The fitting joins a piercing needle to either of two charging hoses. Put the datum where its axes cross, +X outward and +Y along the side port.

Along X: a 1/2-16 ACME port. Along Y: a 7/16-20 UNF port with a 45° flare. Both take a 5V1 valve core. Toward −X it is held in a plastic jaw, whose outer face is at x = −15 and whose gasket seat is at x = −25.5. There a needle is pressed in; its plug is 5.04 mm across and 5 mm long and ends flush. Behind the plug a loose 3.5 mm rubber ball must lift about 1 mm, and must not block the flow when lifted.

Needle and gasket push outward with up to 430 N. The hose nuts bring torque. Pressure reaches 2.25 MPa, with refrigerant and oil. We need 100,000 a year.

With a branch at right angles, turning from bar would waste much of the brass, so I forge the tee hot in CW617N and then turn, drill and thread it from its three ends. Arms of 10 and 9.5 mm meet with a 1 mm radius.

The 9.5 mm stem has a groove 2 mm wide and 8 mm across, which the jaw's plastic fills. It bears 430 / 20.6 = 21 MPa. Under it 1.5 mm of wall remains round the 5 mm needle seat. The press fit stretches that by up to 0.8%, so the brass yields there and needs testing. Otherwise the stem is plain up to its 11 mm collar, so the drawing must call for a knurl against the nuts' torque.

The seat ends in a shoulder that takes the needle's thrust. Behind it, a 4 mm chamber 3.5 mm long lets the ball lift until it meets a solid web. Two 1.3 mm holes beside the web's middle keep 2.65 mm² open.

The part in CadQuery (millimetres):

```python
"""Tee."""

import math
import cadquery as cq

N_CENTRE = cq.Vector(4, 41.5)
N_IN = 34
TEE_AT = cq.Vector(68, 41.5)
RUN_D, BRANCH_D, CROTCH_R = 10, 9.5, 1
COLLAR_D, COLLAR_X = 11, (-16.5, -13.5)
ACME_D, ACME_PITCH, ACME_DEPTH, ACME_ROOT, ACME_ANGLE = 12.7, 25.4 / 16, 0.95, 0.6, 29  # 1/2-16 ACME-2G port for an R134a hose
ACME_X, NOSE_D, NOSE_CHAMFER, RUN_END = (12, 21.5), 9.5, 1, 25
FLARE_D, FLARE_PITCH, FLARE_DEPTH, FLARE_ROOT, FLARE_ANGLE = 11.05, 25.4 / 20, 0.75, 0.25, 60  # 1/4 SAE flare port, 7/16-20 UNF-2A, 45 degree cone
FLARE_Y, FLARE_NOSE_D, FLARE_TIP_D, BRANCH_END = (13.5, 23), 9.2, 6.2, 25.5
STEM_D, GROOVE_D, GROOVE_W, GROOVE_X = 9.5, 8, 2, -23.5  # the groove takes the thrust, and a knurl beyond it the hose nut's torque
CORE_D = 5.3
CORE_THREAD = 7.8
CORE_DRILL = 4.6
CORE_CONE, BORE_D, BORE_END, DRILL_POINT = (9, 11.4), 3.9, -12.5, 0.18  # its 17 degree seat and the passage
SEAT_D, SEAT_L, SEAT_LEAD, CHAMBER_D, CHAMBER_L = 5, 5, 0.3, 4, 3.5  # for the needle's plug and the check ball
BYPASS_D, BYPASS_AT = 1.3, 1.15  # two holes beside the web that stops the ball
CUP_L = 4.5
STEM_END = N_CENTRE.x + N_IN + CUP_L - TEE_AT.x


def turned(points):
    """A profile in XY, turned about the X axis."""
    return cq.Workplane("XY").polyline(points).close().revolve(360, (0, 0, 0), (1, 0, 0))


def to_branch(part):
    """A part made along X, turned to lie along Y."""
    return part.rotate((0, 0, 0), (0, 0, 1), 90)


def stem_profile():
    """(x, r) of the tee from its end in the jaw to the collar."""
    stem, root = STEM_D / 2, GROOVE_D / 2
    return [(STEM_END, stem), (GROOVE_X, stem), (GROOVE_X, root), (GROOVE_X + GROOVE_W, root), (GROOVE_X + GROOVE_W, stem),
            (COLLAR_X[0], stem), (COLLAR_X[0], COLLAR_D / 2), (COLLAR_X[1], COLLAR_D / 2)]


def acme_profile():
    crest, nose = ACME_D / 2, NOSE_D / 2
    return [(ACME_X[0], RUN_D / 2), (ACME_X[0] + crest - RUN_D / 2, crest), (ACME_X[1] - 1, crest), (ACME_X[1], crest - 1), (ACME_X[1], nose),
            (RUN_END - NOSE_CHAMFER, nose), (RUN_END, nose - NOSE_CHAMFER)]


def flare_profile():
    crest, nose, tip = FLARE_D / 2, FLARE_NOSE_D / 2, FLARE_TIP_D / 2
    return [(FLARE_Y[0], BRANCH_D / 2), (FLARE_Y[0] + crest - BRANCH_D / 2, crest), (FLARE_Y[1] - crest + nose, crest), (FLARE_Y[1], nose),
            (BRANCH_END - nose + tip, nose), (BRANCH_END, tip)]


def port_bore(mouth, end):
    """A valve core's chamber, and the passage behind it."""
    steps = [(0, 0), (0, CORE_D), (CORE_THREAD, CORE_D), (CORE_THREAD, CORE_DRILL), (CORE_CONE[0], CORE_DRILL), (CORE_CONE[1], BORE_D),
             (mouth - end, BORE_D), (mouth - end + DRILL_POINT * BORE_D, 0)]
    return turned([(mouth - depth, d / 2) for depth, d in steps])


def thread_grooves(across, pitch, depth, flat, angle, span):
    """A port's thread along X, turn by turn."""
    root, high = across / 2 - depth, depth + 0.08
    wide = flat / 2 + high * math.tan(math.radians(angle / 2))
    path = cq.Wire.makeHelix(pitch, pitch, root)
    groove = (
        cq.Workplane("XZ")
        .polyline([(root, -flat / 2), (root + high, -wide), (root + high, wide), (root, flat / 2)])
        .close()
        .sweep(path, isFrenet=True)
        .rotate((0, 0, 0), (0, 1, 0), 90)
    )
    return [groove.translate((span[0] + turn * pitch, 0, 0)) for turn in range(-1, round((span[1] - span[0]) / pitch) + 1)]


def tee_body():
    run = turned([(STEM_END, 0), *stem_profile(), (COLLAR_X[1] + 0.5, RUN_D / 2), *acme_profile(), (RUN_END, 0)])
    branch = to_branch(turned([(0, 0), (0, BRANCH_D / 2), *flare_profile(), (BRANCH_END, 0)]))
    return run.union(branch).edges().filter(lambda e: e.geomType() == "BSPLINE").fillet(CROTCH_R)


acme = thread_grooves(ACME_D, ACME_PITCH, ACME_DEPTH, ACME_ROOT, ACME_ANGLE, ACME_X)
flare = thread_grooves(FLARE_D, FLARE_PITCH, FLARE_DEPTH, FLARE_ROOT, FLARE_ANGLE, FLARE_Y)
seat = STEM_END + SEAT_L
tee = tee_body()
for groove in acme + [to_branch(turn) for turn in flare]:
    tee = tee.cut(groove)
tee = tee.cut(port_bore(RUN_END, BORE_END)).cut(to_branch(port_bore(BRANCH_END, 0)))
tee = tee.cut(turned([(STEM_END, 0), (STEM_END, SEAT_D / 2 + SEAT_LEAD), (STEM_END + SEAT_LEAD, SEAT_D / 2), (seat, SEAT_D / 2), (seat, CHAMBER_D / 2),
                      (seat + CHAMBER_L, CHAMBER_D / 2), (seat + CHAMBER_L, 0)]))
bypass = (
    cq.Workplane("YZ", origin=(seat, 0, 0))
    .pushPoints([(-BYPASS_AT, 0), (BYPASS_AT, 0)])
    .circle(BYPASS_D / 2)
    .extrude(BORE_END - seat + 1)
)

result = tee.cut(bypass)
```
